In a hanging picking robot, a vertical base plate carries the arms and a horizontal mounting plate above it bolts to the frame; two of these parts, 300 a year, stiffen the corner behind the base plate and form the side walls of a dust-tight terminal box. Measured from the base plate's rear face and from the box floor's top, the part runs 207 mm back and 100 mm up, and takes M10 screws from the base plate at heights of 12 and 80 mm, M10 screws from above and M5 screws from below at 47, 107 and 167 mm, and one M5 from the rear panel at a height of 52 mm. The worst blow is 5 kN downward, 63 mm in front of the base plate's rear face, shared by the two.

The part has to be stiff, hold threads in all four edges and leave no way into the box. I mill it from 6061-T6 plate, square in one set-up, and drill the edges in a jig.

The edge threads set the thickness: at 20 mm, an M10 has 5 mm of metal on each side. Strength does not. At the front of the pockets, 2.5 kN x 95 mm gives only about 8 MPa.

So the middle can be thinned. A pocket 147 x 46 mm and 6 mm deep on each face leaves an 8 mm web and saves 0.2 kg. I don't cut through, because this is a wall of the box. The rim is 32 mm wide at the front and top, where the M10 holes are up to 28.5 mm deep with their drill run-out, so none breaks into a pocket. At the bottom 22 mm is enough for the M5 holes.

The model, in FreeCAD:

```python
"""Rib. X runs across its thickness from the middle, Y to the rear and Z up. The base plate's rear face is at Y = 63 and the box floor's top at Z = 110."""

import FreeCAD as App
import Part
from FreeCAD import Vector

PITCH = {3: 0.5, 4: 0.7, 5: 0.8, 6: 1.0, 8: 1.25, 10: 1.5, 12: 1.75}
TAP_DRILL = {3: 2.5, 4: 3.3, 5: 4.2, 6: 5, 8: 6.8, 10: 8.5, 12: 10.2}
CORNER_R = 11  # of deep pockets and slots
BASE_FRONT, BASE_THICK = 33, 30  # behind the arms' middle plane
BASE_TOP = 210
MOUNT_REAR = 270
MOUNT_THICK = 20
RIB_THICK = 20
RIB_HEIGHT = 100
RIB_RIM = 28
RIB_POCKET = 6
FLOOR_THICK = 12
Y, Z = Vector(0, 1, 0), Vector(0, 0, 1)
BASE_REAR = BASE_FRONT + BASE_THICK
RIB_BOTTOM = BASE_TOP - RIB_HEIGHT
FLOOR_UNDER = RIB_BOTTOM - FLOOR_THICK
MOUNT_MIDDLE, FLOOR_MIDDLE = BASE_TOP + MOUNT_THICK / 2, FLOOR_UNDER + FLOOR_THICK / 2


def tapped_holes(size, points, out, depth):
    """Blind tapped holes, as solids to cut. out points out of the mouth."""
    core_depth = depth + 3 * PITCH[size]
    cutters = []
    for p in points:
        cutters.append(Part.makeCylinder(size / 2, depth, Vector(*p), -out))
        cutters.append(Part.makeCylinder(TAP_DRILL[size] / 2, core_depth, Vector(*p), -out))
    return cutters


RIB_FRONT_Z = (122, 190)
RIB_BOLTS_Y = (110, 170, 230)
RIB_REAR_Z = (FLOOR_MIDDLE + MOUNT_MIDDLE) / 2
RIB_HOLES = [
    (10, [(0, BASE_REAR, z) for z in RIB_FRONT_Z], -Y, 22),
    (10, [(0, y, BASE_TOP) for y in RIB_BOLTS_Y], Z, 24),
    (5, [(0, y, RIB_BOTTOM) for y in RIB_BOLTS_Y], -Z, 12),
    (5, [(0, MOUNT_REAR, RIB_REAR_Z)], Y, 12),
]


def rib_pocket(x):
    """A pocket with rounded corners, from x to x + RIB_POCKET."""
    y0, y1 = BASE_REAR + RIB_RIM + 4, MOUNT_REAR - RIB_RIM
    z0, z1 = RIB_BOTTOM + RIB_RIM - 6, BASE_TOP - RIB_RIM - 4
    box = Part.makeBox(RIB_POCKET, y1 - y0, z1 - z0, Vector(x, y0, z0))
    corners = [e for e in box.Edges if e.BoundBox.XLength > RIB_POCKET / 2]
    return box.makeFillet(CORNER_R, corners)


rib = Part.makeBox(RIB_THICK, MOUNT_REAR - BASE_REAR, RIB_HEIGHT, Vector(-RIB_THICK / 2, BASE_REAR, RIB_BOTTOM))
for x in (RIB_THICK / 2 - RIB_POCKET, -RIB_THICK / 2):
    rib = rib.cut(rib_pocket(x))
for holes in RIB_HOLES:
    for cutter in tapped_holes(*holes):
        rib = rib.cut(cutter)

result = rib
Part.show(result)
```
